The last part of a palletizing robot's wrist presents a standard face to which grippers are bolted, and which hirers change often.

Datum: the wrist's end face z = 0, with z toward the gripper.

- Wrist spigot: 97 mm diameter, reaching 13 mm past z = 0. It has eight M4 radial threads at z = 7.5 and, midway between two of them, a 4 mm pin at z = 5 that stands 4 mm out.
- A rubber band made for 107 mm diameter covers those screws.
- Gripper face to ISO 9409-1-63-4-M6: 40 mm pilot bore, four M6 threads on a 63 mm circle, and a 6 mm pin on the same circle.
- The gripper face is no more than 50 mm from the wrist's, to keep the load close.
- A rubber plug must be able to close the middle against dust.
- Load: 217 N m of twist or tilt, besides a 30 kg carton.
- 400 wanted each year.

The standard fixes the gripper face and the wrist fixes the other end. What is left is how to join them in under 50 mm. One piece turned from 6061 bar does it in 45 mm.

At the wrist end a 14 mm deep socket takes the spigot. Its wall is 5 mm, enough to sink the M4 heads under the band. At 217 N m of twist each of the eight screws carries 217 / 0.0485 / 8 = 560 N. Tilt loads them unevenly, and the worst one carries up to twice that, 1120 N. An M4 screw of class 12.9 shears at about 6 kN, so both are safe. A milled notch takes the pin.

Outside, the part tapers from 107 to 80 mm, the size of the gripper face. Inside, the socket narrows as a cone to a 30 mm bore. That leaves about 28 mm of metal behind the 63 mm circle, so the M6 threads can be 12 mm long, two diameters, in blind holes. That length gives strength, but it does not stop wear. Screws that are often undone would in time spoil threads cut straight into the 6061, and a gripper could then come off. So each hole takes a stainless M6 wire thread insert 12 mm long, set half a pitch under the face, with its tang broken off. The holes are drilled 6.3 mm and 18 mm deep, and threaded 13 mm deep with the insert's own tap. About 8 mm of metal is left beyond the drill's point.

The plug goes in the 30 mm bore, behind the 6 mm deep pilot.

The model, in CadQuery:

```python
"""Tool flange. The wrist's end face is z = 0 and the gripper face z = -45: z runs the other way from the brief's."""

import math
import cadquery as cq

PITCH = 1  # M6
CLEARANCE = 4.5  # M4
INSERT_DRILL, INSERT_TAP = 6.3, 7.3  # for wire thread inserts: the drill, and the outside of the thread that holds them
SUNK_HEAD = 2.24  # ISO 10642, times the thread
SUNK_BELOW = 0.6  # a countersunk head lies this far under a round face
PLAY = 0.05
TIGHT = 0.03
EDGE = 0.5  # lead-in on every turned edge

branch_d = 107
spigot_d, spigot_l, spigot_wall = 97, 13, 9
radial_m, radial_count = 4, 8
pin_d = 4  # clocks the spigot
screw_z = -(spigot_l / 2 + 1)  # radial screws, from the mouth
pin_z = -pin_d - 1
TOOL_D, TOOL_PCD, TOOL_PILOT, TOOL_PIN, TOOL_FLANGE_L = 80, 63, 40, 6, 45

floor, face = -spigot_l - 1, -TOOL_FLANGE_L
r_tool, r_branch, r_spigot, r_pilot = TOOL_D / 2, branch_d / 2, spigot_d / 2, TOOL_PILOT / 2
r_hollow, r_bore = r_spigot - spigot_wall, r_pilot - 5

# Half a section on XZ, up the outside and down the bore
profile = [
    (r_tool - EDGE, face),
    (r_tool, face + EDGE),
    (r_tool, face + 12),
    (r_branch, floor - 4),
    (r_branch, -EDGE),
    (r_branch - EDGE, 0),
    (r_spigot + EDGE, 0),
    (r_spigot, -EDGE),
    (r_spigot, floor),
    (r_hollow, floor),
    (15.463, -23.811),  # the lead-in where the funnel meets the bore
    (r_bore, floor - 10 - EDGE),
    (r_bore, face + 6 + EDGE),
    (r_bore + EDGE, face + 6),
    (r_pilot, face + 6),
    (r_pilot, face + EDGE),
    (r_pilot + EDGE, face),
]
piece = cq.Workplane("XZ").polyline(profile).close().revolve(360, (0, 0, 0), (0, 1, 0))

# The notch in the mouth that takes the spigot's pin, under the band
notch_width, notch_floor = pin_d + PLAY, pin_z - pin_d / 2 - 0.5
piece = piece.cut(
    cq.Workplane("XY", origin=(r_spigot - 1, 0, notch_floor))
    .box(r_branch - r_spigot + 2, notch_width, 1 - notch_floor, centered=(False, True, False))
)

# Countersunk radial screws
for k in range(radial_count):
    angle = math.radians((k + 0.5) * 360 / radial_count)
    x, y = math.cos(angle), math.sin(angle)
    outward = cq.Plane(origin=(r_branch * x, r_branch * y, screw_z), xDir=(0, 0, 1), normal=(x, y, 0))
    piece = (
        piece.copyWorkplane(cq.Workplane(outward))
        .pushPoints([(0, 0)])
        .cskHole(CLEARANCE, SUNK_HEAD * radial_m + 2 * SUNK_BELOW, 90, depth=r_branch - r_spigot + 2)
    )


def cutter(points):
    """A drill into the gripper face on the tool's bolt circle, from (radius, depth) points."""
    return (
        cq.Workplane("XZ", origin=(TOOL_PCD / 2, 0, face))
        .polyline(points)
        .close()
        .revolve(360, (0, 0, 0), (0, 1, 0))
    )


# Holes for wire thread inserts: tapped one pitch deeper than the insert, and drilled five more for the tap's lead
insert_l = 12
thread, drilled = insert_l + PITCH, insert_l + 6 * PITCH
insert_hole = cutter([
    (0, -1),
    (INSERT_TAP / 2, -1),
    (INSERT_TAP / 2, thread),
    (INSERT_DRILL / 2, thread),
    (INSERT_DRILL / 2, drilled),
    (0, drilled + 0.3 * INSERT_DRILL),
])
for angle in (45, 135, 225, 315):
    piece = piece.cut(insert_hole.rotate((0, 0, 0), (0, 0, 1), angle))

# The reamed hole for the tool's pin
reamed = TOOL_PIN - TIGHT
piece = piece.cut(cutter([(0, -1), (reamed / 2, -1), (reamed / 2, 10 - 0.3 * reamed), (0, 10)]))

result = piece
```
